- Holds the input bearing of a strain wave reducer inside a robot's wrist.
- Datum: the face on which the reducer's case seats.
- Aluminium housing: a 90 mm bore, 9.5 mm deep from the datum, ending on the shoulder of an 86 mm bore.
- The reducer's case covers everything outside 84 mm diameter once it is screwed on.
- Bearing: 20 x 32 x 7 mm, one face level with the datum.
- On the same shaft a bevel gear's hub, 26 mm across, ends 9 mm behind the datum.
- The bearing takes 135 N of thrust either way and about 160 N across.
- Bevel gears and reducer share one filling of grease, which must pass from side to side.
- Volume: 400 a year.

Everything here is round and lightly loaded, so the plate is turned from 6061-T6 bar. It also grows with heat like its aluminium housing.

It fills the housing's recess, 89.96 mm across and 9.45 mm thick, so the reducer's case traps its edge against the shoulder and no screws are needed. Retaining compound takes up the 0.04 mm of play.

A plate of 9.5 mm, as thick as the recess is deep, would leave nothing for error: a plate that stands proud keeps the reducer's case off its seat. So the plate is 9.45 mm thick, give or take 0.05 mm, and the housing's designer is asked to keep the recess's depth to 9.50 to 9.55 mm. That leaves up to 0.15 mm endwise, in which the compound round the rim holds the plate: 135 / (pi x 90 x 8.45) = 0.06 MPa.

The bearing sits in a 32.02 mm bore, 7 mm deep. Behind it a 2.45 mm lip takes thrust towards the bevel gears. The lip's 29 mm opening clears the gear's hub by 1.5 mm all round. Thrust the other way is held by compound round the outer ring: 135 / (pi x 32 x 7) = 0.19 MPa, which is little.

Four 14 mm holes on a 60 mm circle, between bearing and rim, let the grease through.

CAD program (FreeCAD, mm):

```python
"""Bearing plate."""

import math
import FreeCAD as App
import Part
from FreeCAD import Vector

FIT = 0.04
BOND = 0.02  # play of a bearing ring that is set in retaining compound
LEAD = 0.5


def polar(r, angle):
    return r * math.cos(math.radians(angle)), r * math.sin(math.radians(angle))


def circle(d, n, start=0):
    """n places on a bolt circle."""
    return [Vector(*polar(d / 2, start + 360 * k / n), 0) for k in range(n)]


INPUT_BEARING = (20, 32, 7)
BEARING_PLATE_D = 90
BEARING_PLATE_T = 9.45  # plus or minus 0.05; never stands proud if the housing's recess is kept to 9.50 to 9.55 deep, as asked


def bore(shape, places, d, depth):
    """Plain holes, down from each place."""
    return shape.cut([Part.makeCylinder(d / 2, depth, place - Vector(0, 0, depth)) for place in places])


def spun(points):
    """A profile of (radius, height) turned about the z axis."""
    corners = [Vector(r, 0, z) for r, z in points]
    face = Part.Face(Part.makePolygon(corners + corners[:1]))
    return face.revolve(Vector(0, 0, 0), Vector(0, 0, 1), 360)


PLATE_R = (BEARING_PLATE_D - FIT) / 2
SHOULDER_R = (INPUT_BEARING[1] - 3) / 2
SEAT_R = (INPUT_BEARING[1] + BOND) / 2
SEAT_Z = -INPUT_BEARING[2]

BEARING_PLATE = [
    # outside
    (PLATE_R - LEAD, -BEARING_PLATE_T),
    (PLATE_R, -BEARING_PLATE_T + LEAD),
    (PLATE_R, -LEAD),
    (PLATE_R - LEAD, 0),
    # bearing seat
    (SEAT_R + LEAD, 0),
    (SEAT_R, -LEAD),
    (SEAT_R, SEAT_Z),
    # shoulder
    (SHOULDER_R + LEAD, SEAT_Z),
    (SHOULDER_R, SEAT_Z - LEAD),
    (SHOULDER_R, -BEARING_PLATE_T + LEAD),
    (SHOULDER_R + LEAD, -BEARING_PLATE_T),
]
PLATE_WAYS = circle(60, 4, 45)  # let the grease through to the reducer

part = spun(BEARING_PLATE)
part = bore(part, PLATE_WAYS, 14, BEARING_PLATE_T)

result = part
Part.show(result)
```
